This part stops a hoist's ratchet from turning back under load. Seen from the hand wheel's side, with the ratchet's axis as datum, the pivot is a fixed 7.9 mm pin, 24 mm to the right and 40 mm above, with a journal 6.3 mm long. The ratchet is 5.8 mm thick and has 24 teeth, with tips at 36 mm radius and roots at 32 mm. The tooth to be caught has its radial face straight above the axis, facing right, and pushes with 480 N at proof load. A spring leg presses down on the part 17 mm from the pivot. The cover leaves a circle of 50 mm radius, centred 8 mm above the datum. It clicks over every tooth during lifting, dry; 2,000 a year are wanted.

The pawl works as a strut between tooth and pin. The tooth pushes along a line about 6 mm below the pivot, so the push itself draws the nose deeper into the ratchet. The spring only has to bring it back after each click.

The nose reaches down to about 32.7 mm from the ratchet's axis, just above the root, so most of the tooth's height bears on it. From there the underside rises, which keeps it off the next tooth's tip. The top is flat for the spring leg. A boss of 8 mm radius surrounds the 8 mm bore.

At 6 mm thick, the neck sees under 50 MPa, bending included, so wear at the nose and bore decides the material. C45 is laser cut from plate, hardened to 48 HRC and ground in the bore. The nose has a 0.6 mm radius, so that it doesn't chip.

CAD program (CadQuery, mm):

```python
"""Pawl, seen from the hand wheel's side. The origin is on the pivot's axis, not the ratchet's."""

import cadquery as cq

PLATE_T = 6
SMALL_HOLE = 8
RATCHET_ROOT = 32
PAWL_AT, PAWL_R = (24, 40), 8  # pivot's place from the ratchet's axis; boss radius

nose = (-PAWL_AT[0] + 0.05, RATCHET_ROOT + 0.45 - PAWL_AT[1])
pawl = (
    cq.Workplane("XY")
    .polyline([nose, (-14, -3.5), (0, -PAWL_R + 1), (0, PAWL_R - 1), (nose[0], PAWL_R - 1)])
    .close()
    .extrude(PLATE_T)
    .edges("|Z").edges("<Y").fillet(0.6)
    .edges("|Z").edges("<X").edges(">Y").fillet(3)
    .union(cq.Workplane("XY").circle(PAWL_R).extrude(PLATE_T))
    .faces(">Z").workplane(origin=(0, 0, 0))
    .hole(SMALL_HOLE)
)

result = pawl
```
